Design the output axle of a lunar rover's leg drive. Positions in mm along the axis, outward from the body's side face.

A tolerance ring, 12 outside and 5.5 wide, drives the axle from inside its inner end, from -31.8 to -26.3. It slips at up to 4.1 N m, against a hard, smooth seat. Round the same end goes a ring magnet, 15 bore and 5 wide, from -32 to -27. Two 608 bearings (8 bore, inner ring 12.5 across) sit at -24 to -17 and -9.5 to -2.5, in a 22 mm housing bore. The leg's web, from 16.5 to 22.5, has a slot 8.6 × 6. An M4 screw with a washer clamps web, sleeve and inner rings against the axle's inner end.

Another part centres the leg. Touchdown brings 100 N across the axis, up to 33.5 out. Sixteen a year.

The clutch seat must be hard, so the axle is turned from stainless 420, which can be hardened locally. The 12 mm bore is hardened and ground, with a 0.5 mm wide relief at its bottom for the wheel to run out.

Both bearing seats are one 7.99 mm journal, cut in one pass. At the outer bearing's middle, 100 N × 39.5 mm / 50 mm³ gives 79 MPa in bending, which is low for this steel.

The head is 14.96 mm for the magnet, then a 17 mm collar that stops it. An 11 mm shoulder, 0.6 long, touches only the bearing's inner ring.

Two flats, 5.88 across, enter the 6 mm slot with 0.06 mm of play a side, so they carry torque and leave the centring to the other part. The axle ends 0.5 mm short of the web's outer face, so the washer clamps the leg and not the axle. The thinnest place is 0.94 mm of steel between flat and M4 thread.

The part in CadQuery (millimetres):

```python
"""Axle."""

import cadquery as cq

LEG_W, LEG_GAP = 28, 5.5  # width; distance from the side wall
HUB_WEB = 6
HUB_SLOT = (8.6, 6)
BEARING_Z = (-24, -9.5)
WEB_Z = LEG_GAP + (LEG_W - HUB_WEB) / 2
AXLE_D, AXLE_START, AXLE_END = 7.99, -32, WEB_Z + HUB_WEB - 0.5  # journals 8 g6
FLAT_PLAY = 0.06  # on each side: another part alone centres the leg, and the M4 screw clamps the play
AXLE_FLATS, AXLE_FLAT_L, AXLE_THREAD, COLLAR_D, ABUTMENT_D, ABUTMENT_L = HUB_SLOT[1] - 2 * FLAT_PLAY, 6, 10, 17, 11, 0.6
CLUTCH_D = 12
CLUTCH_DEPTH = 6.2
RELIEF_W, RELIEF = 0.5, 0.2  # run-out of the clutch's hardened and ground seat: width and depth
MAGNET_ID = 15
MAGNET_W = 5
MAGNET_Z = AXLE_START
PITCH = {2: 0.4, 3: 0.5, 4: 0.7, 6: 1}
BREAK = 0.3  # lead-in chamfers


def tapped(body, d, depth):
    """A thread, and its drill hole three pitches deeper."""
    return body.faces(">Z").workplane().cboreHole(d - PITCH[d], d, depth, depth + 3 * PITCH[d])


# magnet seat, collar, bearing abutment and journal
axle = (
    cq.Workplane("XY", origin=(0, 0, AXLE_START))
    .circle((MAGNET_ID - 0.04) / 2)
    .extrude(MAGNET_Z + MAGNET_W - AXLE_START)
    .faces(">Z").workplane()
    .circle(COLLAR_D / 2)
    .extrude(BEARING_Z[0] - ABUTMENT_L - (MAGNET_Z + MAGNET_W))
    .faces(">Z").workplane()
    .circle(ABUTMENT_D / 2)
    .extrude(ABUTMENT_L)
    .faces(">Z").workplane()
    .circle(AXLE_D / 2)
    .extrude(AXLE_END - BEARING_Z[0])
)
axle = axle.faces("<Z or >Z").edges().chamfer(BREAK)
axle = axle.edges(cq.selectors.RadiusNthSelector(-1)).chamfer(BREAK)

# flats for the leg's hub
axle = (
    axle.faces(">Z").workplane()
    .pushPoints([(0, s * (AXLE_FLATS + AXLE_D) / 2) for s in (-1, 1)])
    .rect(AXLE_D, AXLE_D)
    .cutBlind(-AXLE_FLAT_L)
)
axle = tapped(axle, 4, AXLE_THREAD)

# clutch seat with its lead-in and run-out
axle = axle.faces("<Z").workplane().hole(CLUTCH_D, CLUTCH_DEPTH)
axle = axle.faces("<Z").edges(cq.selectors.RadiusNthSelector(0)).chamfer(BREAK)
axle = axle.cut(
    cq.Workplane("XY", origin=(0, 0, AXLE_START + CLUTCH_DEPTH))
    .circle(CLUTCH_D / 2 + RELIEF)
    .extrude(-RELIEF_W)
)

result = axle
```
